- Closes one end of a gripper jaw so that its guide balls can't roll out.
- Jaw end face: 8 mm wide, reaching from 1.9 mm ahead of the guide's front face to 3.2 mm behind it.
- Balls: 2 mm, one row on each side, centred 4.4 mm off the middle and 1.5 mm behind the front face. They only nudge the stop.
- Threads in the jaw: two M1.6, 4.2 mm apart across the jaw, 0.2 mm behind the front face, their mouths countersunk to 2.3 mm at 90 degrees. The countersunk heads are 3 mm across, with a straight rim of 0.3 mm above the cone.
- The jaw slides in a channel 9.6 mm wide and 3.4 mm deep, which the stop must not rub.
- When the gripper shuts, 0.9 mm is left between the jaw's end and the centre plane. The opposite jaw needs the other half.
- Four per gripper, 6,000 a year. Dry, with some grease.

With 0.9 mm of room for plate and screw heads together, this has to be thin sheet. At 6,000 a year a small progressive die pierces, coins and blanks it from 0.6 mm stainless 304, which stays clean without a coating.

The plate is 9.2 mm wide, so its edge stands 4.6 mm from the middle. That is 0.2 mm past the ball centres, and the balls meet flat metal instead of a corner. It also leaves 0.2 mm to each channel wall. The rear edge ends 3.0 mm behind the front face, 0.4 mm short of the channel floor.

The sheet is too thin to bury a 3 mm countersunk head. The coined seats, 3.2 mm across, let the heads stand 0.2 mm proud, for 0.8 mm in all. The cones reach 0.2 mm through the sheet into the jaw. They are 2.0 mm across where they enter it, so the 2.3 mm mouths of the threads clear them. The corners have 0.5 mm radii.

The model, in CadQuery:

```python
"""Ball stop. Closes both raceways at one end of a jaw; the screws lie on Y.

X runs toward the channel's floor, from the screws' line 0.2 mm behind the guide's front face.
Z runs outward from the jaw's end.
"""

import cadquery as cq

JAW_END = -1.9
STOP_T, STOP_H, STOP_FRONT, STOP_BACK, STOP_CORNER = 0.6, 9.2, JAW_END, 3, 0.5
STOP_SCREW_Z, STOP_SCREW_PITCH, STOP_HOLE, STOP_SINK = 0.2, 4.2, 2.4, 3.2

stop = (
    cq.Workplane("XY")
    .moveTo((STOP_FRONT + STOP_BACK) / 2 - STOP_SCREW_Z, 0)
    .rect(STOP_BACK - STOP_FRONT, STOP_H)
    .extrude(STOP_T)
    .edges("|Z")
    .fillet(STOP_CORNER)
    .faces(">Z")
    .workplane(origin=(0, 0, STOP_T))
    .pushPoints([(0, STOP_SCREW_PITCH / 2), (0, -STOP_SCREW_PITCH / 2)])
    .cskHole(STOP_HOLE, STOP_SINK, 90)
)

result = stop
```
